Closes the window on top of a robot's forearm and carries the sockets to which users connect their gripper.

- Datum: midway between the two rear screws, on the centre line; distances forward and to each side, in mm.
- Forearm: M4 threads at 0 and 103 forward, 35 to each side. The window runs from 6 to 95 and 28 to each side. The flat round it runs from −7.5 to 109 and is 81 wide.
- A foam seal lies between, squeezed to 1 mm, with Ø7 metal rings round the screws.
- User receptacle: thread M20 with a 1 mm flat, at 78 forward. It is held by a nut.
- Two air unions: thread M12, at 51 forward, 12 to each side.
- Users tug at plugs and hoses. Coolant spray, IP65.
- 1,000 a year.

Everything here lies in one plane, so a laser-cut sheet does the job without tooling. I choose 5052-H32 aluminium, which resists coolant, and paint it.

The plate is 113 × 80 mm and fits the flat round the window. At 2 mm thick it is metal enough to take nuts and tugged plugs, and it bears on the rings at its four corners, so tightening the screws can't crush the foam.

The receptacle's hole is D-shaped. Its flat stops the receptacle turning while the nut is tightened or a plug is twisted. The air unions get plain Ø12.3 holes, 24 mm apart, which keeps nuts of 16 mm across flats 5.5 mm apart even corner to corner.

The screw holes are Ø4.5. The corners are rounded to 4 mm, so they don't catch.

CAD program (CadQuery, mm):

```python
"""Top plate. X points forward and Z up; the underside lies on Z = 0, and the brief's datum is at X = -182, Y = 0."""

import math

import cadquery as cq

CLEAR = {3: 3.4, 4: 4.5, 5: 5.5, 6: 6.6, 8: 9}


def grid(us, vs):
    return [(u, v) for u in us for v in vs]


TOP_PLATE = (-187, -74, 40)
TOP_THICK = 2
TOP_SCREWS = grid((-182, -79), (-35, 35))
AIR_OUTLETS, USER_OUTLET = grid((-131,), (-12, 12)), (-104, 0)
SOCKETS = {"Power receptacle": (36, 19, 9, 30), "Signal receptacle": (24, 19, 9, 19), "User receptacle": (20, 7, 8, 15), "Air union": (12, 7, 10, 6)}
SOCKET_FLAT = 1


def socket_hole(name, spot, thick):
    r = SOCKETS[name][0] / 2 + 0.15
    flat = r - SOCKET_FLAT
    half = math.sqrt(r**2 - flat**2)
    return (
        cq.Workplane("XY", origin=(*spot, 0))
        .moveTo(flat, -half)
        .lineTo(flat, half)
        .threePointArc((-r, 0), (flat, -half))
        .close()
        .extrude(thick)
        .edges("|Z")
        .fillet(4.2)
    )


x0, x1, half_width = TOP_PLATE

result = (
    cq.Workplane("XY")
    .moveTo((x0 + x1) / 2, 0)
    .rect(x1 - x0, 2 * half_width)
    .extrude(TOP_THICK)
    .edges("|Z")
    .fillet(4)
    .cut(socket_hole("User receptacle", USER_OUTLET, TOP_THICK))
)
result = (
    result.pushPoints(TOP_SCREWS)
    .circle(CLEAR[4] / 2)
    .cutBlind(TOP_THICK)
    .pushPoints(AIR_OUTLETS)
    .circle((SOCKETS["Air union"][0] + 0.3) / 2)
    .cutBlind(TOP_THICK)
)
```
